Top cover of a delivery robot. It hides the door drives and holds the touchscreen; guests lean on it, so allow 100 N. 1,000 a year.

Datum: roof plate z = 0, centreline x = 0, robot's front face y = 0, rearward positive.
- Body outline below: 410 by 500, corner radius 75.
- Side and rear covers end at z = 21; the side ones have tongues that reach up 8 mm, 3.8 mm inside the skin. The front door's edge is at z = 41, and falls to 21 between y = 19 and 40. Gap 1.5.
- Four standoffs, faces at z = 50, M6 studs 8 long pointing up: x = ±55, y = 48 and x = ±150, y = 450. They are screwed into the cap first, and come off with it: the front two slide 12 mm forward into keyholes in the roof plate, and the rear two are screwed on from below it.
- Below: gearboxes up to z = 35 under the screen, aerials up to 58 near y = 435.
- Screen: 250 by 160 by 16, picture 217 by 135.6, middle at y = 203, fitted from below on two straps, 3 mm thick.
- Nothing above z = 180.

The screen decides the shape. Sunk 7 mm into a flat top at the rim's height, z = 63, it would have its straps at about 32, where they hit the gearboxes at 35. I raise the middle into a hump with its crest at 86, which lifts the straps to 52 or more and gives the aerials about 11 mm of room instead of 2. The rim stays low, so the robot doesn't look top-heavy.

The hump is a shallow arc from front to back. The screen's seat tilts by 2 degrees to follow it, and lies about 7 mm below the surface behind a bevelled edge that keeps knocks off the glass. The bevel narrows to a frame of about 226 by 140, just larger than the picture.

The cap is moulded in ABS with a 3 mm wall, which leaves 0.8 mm to the side covers' tongues. Its lower edge follows the door's step at the front. Four bosses, 16 mm across, come down to the standoffs at z = 50, each with an 8 mm hole for a melted-in M6 insert, since the standoffs' machine threads would hold poorly in bare ABS. Four smaller bosses take tapping screws for the straps.

The model, in CadQuery:

```python
"""Cap. The origin is on the floor under the robot's middle: the roof plate's top is at z = 914, the robot's front face at y = -250."""

import math
import cadquery as cq

WALL = 3
DRAFT = 0.6  # degrees
SLOPE = math.tan(math.radians(DRAFT))
HALF_W, HALF_D, CORNER_R = 205, 250, 75
ROOT_R, BOSS_ROOT_R = WALL / 2, 0.8  # of the inside corners between walls, and round a boss
LARGE_BOSS = (9, 3.2)
INSERT_BOSS = (16, 8)
DECK_Z = 276
PANEL_TOP, BROW_Z, BROW_Y = 935, 955, (-231, -210)  # the upper door's edge steps down in each corner
CAP_TOP, CAP_EDGE_R, CREST_Z, HUMP_X, HUMP_FOOT_X, HUMP_Y = 977, 4, 1000, 125, 192, 243
SCREEN_Y, SCREEN_Z, SCREEN_TILT, SCREEN_WINDOW = -47, 992, 2, (226, 140)
STRAP_X = 138
STRAPS = [(-97, 969), (3, 972.5)]
DOOR_GAP = 1.5
SHEET = 2
POST_L = 636
ROOF_Z = DECK_Z + POST_L
ROOF_TOP = ROOF_Z + SHEET
SPACER_L = 50
CAP_SPACERS = [(55, -202), (150, 200)]
SIDES = (1, -1)


def pair(*points):
    """Each point and its mirror image on the left."""
    return [(side * x, *rest) for x, *rest in points for side in SIDES]


SCREEN_SEAT = cq.Location((0, SCREEN_Y, SCREEN_Z), (SCREEN_TILT, 0, 0))


def at_each(points, solid):
    """A copy of the solid at each point."""
    return cq.Workplane(obj=cq.Compound.makeCompound([solid.moved(cq.Location(point)) for point in points]))


def boss(size, height):
    """A drafted screw boss with its face on z = 0, hanging from a wall at z = height; and its hole."""
    outside, hole = size
    post = cq.Solid.makeCone(outside / 2, outside / 2 + (height + 1) * SLOPE, height + 1)
    pin = cq.Solid.makeCone(hole / 2, hole / 2 - height * math.tan(math.radians(0.5)), height)
    return post, pin


def window(size, depth, radius=4, taper=2):
    """A tapered plug with rounded corners, from z = 0 down."""
    outline = cq.Sketch().rect(*size).vertices().fillet(radius)
    down = cq.Plane(origin=(0, 0, 0), xDir=(1, 0, 0), normal=(0, 0, -1))
    return cq.Workplane(down).placeSketch(outline).extrude(depth, taper=taper).val()


def below_brow(lift):
    """All that lies under the joint between the cap and the upper door or panels."""
    high, low = BROW_Z + lift, PANEL_TOP + lift
    points = [(-300, 0), (300, 0), (300, low), (BROW_Y[1] + lift / 2, low), (BROW_Y[0] + lift / 2, high), (-300, high)]
    return cq.Workplane("YZ").polyline(points).close().extrude(300, both=True)


def cap_body(inset):
    rise = CREST_Z - CAP_TOP
    radius = (HUMP_Y**2 + rise**2) / (2 * rise)
    crest, top = CREST_Z - inset, CAP_TOP - inset
    axis_z = CREST_Z - radius
    hump = (
        cq.Workplane("XZ")
        .moveTo(-HUMP_X, crest)
        .lineTo(HUMP_X, crest)
        .sagittaArc((HUMP_FOOT_X, top - 0.5), -4)
        .lineTo(-HUMP_FOOT_X, top - 0.5)
        .sagittaArc((-HUMP_X, crest), -4)
        .close()
        .revolve(24, (0, axis_z), (1, axis_z))
        .rotate((0, 0, axis_z), (1, 0, axis_z), -12)
        .intersect(cq.Workplane(origin=(0, 0, top - 0.2)).box(600, 700, 100, centered=(True, True, False)))
    )
    outline = cq.Sketch().rect(2 * (HALF_W - inset), 2 * (HALF_D - inset)).vertices().fillet(CORNER_R - inset)
    return (
        cq.Workplane(origin=(0, 0, PANEL_TOP))
        .placeSketch(outline)
        .extrude(top - PANEL_TOP, taper=DRAFT)
        .faces(">Z")
        .edges()
        .fillet(CAP_EDGE_R - inset)
        .union(hump)
    )


spacer_top = ROOF_TOP + SPACER_L
strap_bosses = [point for y, z in STRAPS for point in pair((STRAP_X, y, z))]
insert_bosses = [(x, y, spacer_top) for x, y in pair(*CAP_SPACERS)]
post, pin = boss(INSERT_BOSS, CREST_Z - spacer_top)


def is_boss_root(edge):
    """Whether the edge is where a spacer's boss meets the ceiling."""
    center = edge.Center()
    return edge.BoundingBox().zmin > spacer_top + 1 and any(
        math.hypot(center.x - x, center.y - y) < INSERT_BOSS[0] / 2 for x, y, _ in insert_bosses
    )


insert_holes = at_each(insert_bosses, pin).intersect(cap_body(WALL))

# the screen's seat
seat = window((SCREEN_WINDOW[0] + 10, SCREEN_WINDOW[1] + 10), 8, 7, 12)
hollow = cap_body(WALL).cut(seat.moved(SCREEN_SEAT * cq.Location((0, 0, 8))))
crest_face = hollow.faces("%CYLINDER").faces(">Z").val()
hollow = hollow.newObject(crest_face.innerWires()[0].Edges()).fillet(ROOT_R)

# the bosses of the spacers
hollow = hollow.cut(at_each(insert_bosses, post))
hollow = hollow.edges().filter(is_boss_root).fillet(BOSS_ROOT_R)

# the bosses of the screen's straps
inside = at_each(strap_bosses, boss(LARGE_BOSS, 28)[0]).intersect(cap_body(WALL / 2))

opening = window((SCREEN_WINDOW[0] + 5, SCREEN_WINDOW[1] + 5), 11, 5, 14)
cap = (
    cap_body(0)
    .cut(hollow)
    .cut(below_brow(DOOR_GAP))
    .union(inside)
    .cut(opening.moved(SCREEN_SEAT * cq.Location((0, 0, 10))))
    .cut(at_each(strap_bosses, boss(LARGE_BOSS, 18)[1]))
    .cut(insert_holes)
)

result = cap
```
